This piece carries a 3 x 5 mm carbon brush, presses it on an 8 mm commutator with 0.8 to 1.2 N when new, follows it through 2.5 mm of wear, and feeds it 0.9 A running and about 6 A at stall. It mounts on the inner face of a flat brass terminal, 14.07 mm to one side of the motor's axis, which has two 1.3 mm holes 1.8 mm either side of the axis's level; the brush stands square to that direction, its back 8 mm from the axis, with a tenon 2.28 x 5 mm behind. There is 8.5 mm of room along the axis and a can of 16.9 mm inner radius around it, and the yearly need is 200,000.

Spring and conductor can be one strip, and phosphor bronze does both jobs. It is blanked and bent in a progressive die.

The strip is 0.2 mm thick and 7 mm wide. One leg lies flat on the terminal with two 1.3 mm rivet holes. After a bend of 1 mm inner radius, the other leg reaches 14 mm across to the brush and 3 mm beyond. Flexing from the rivets, it gives roughly 0.25 N/mm. The shape is drawn as it sits; the bend is formed 15° tighter, which is about 3.6 mm at the brush and 0.9 N. Bending stress at the bend is 0.9 x 14 / 0.047 mm³ = 270 MPa.

The brush's tenon is pressed into a 2.2 x 5 mm slot, which leaves 1 mm of strip on each side. After 2.5 mm of wear the force is down to about 0.3 N, the price of so short an arm.

CAD program (CadQuery, mm):

```python
"""Brush arm."""

import cadquery as cq

TERMINAL_R, TERMINAL_T = 14.3, 0.46
PAD_W = 8
ARM_T = 0.2
ARM_W = 7
ARM_Y = 8
ARM_BEND = 1
ARM_TIP = 3
BRUSH_L = 5
TENON_W = 2.2
RIVET_D, RIVET_PITCH = 1.2, 3.6
ARM_X = TERMINAL_R - TERMINAL_T / 2  # the face on which the arm is riveted

arm = (
    cq.Workplane("XY")
    .moveTo(ARM_X, -PAD_W / 2)
    .lineTo(ARM_X, ARM_Y - ARM_BEND)
    .tangentArcPoint((-ARM_BEND - ARM_T, ARM_BEND + ARM_T))
    .lineTo(-ARM_TIP, ARM_Y + ARM_T)
    .lineTo(-ARM_TIP, ARM_Y)
    .lineTo(ARM_X - ARM_T - ARM_BEND, ARM_Y)
    .tangentArcPoint((ARM_BEND, -ARM_BEND))
    .lineTo(ARM_X - ARM_T, -PAD_W / 2)
    .close()
    .extrude(ARM_W / 2, both=True)
)

rivet_holes = (
    cq.Workplane("YZ", origin=(ARM_X, 0, 0))
    .pushPoints([(-RIVET_PITCH / 2, 0), (RIVET_PITCH / 2, 0)])
    .circle(RIVET_D / 2 + 0.05)
    .extrude(-ARM_T)
)
tenon_slot = cq.Workplane("XY", origin=(0, ARM_Y, 0)).box(TENON_W, 1, BRUSH_L)

result = arm.cut(rivet_holes).cut(tenon_slot)
```
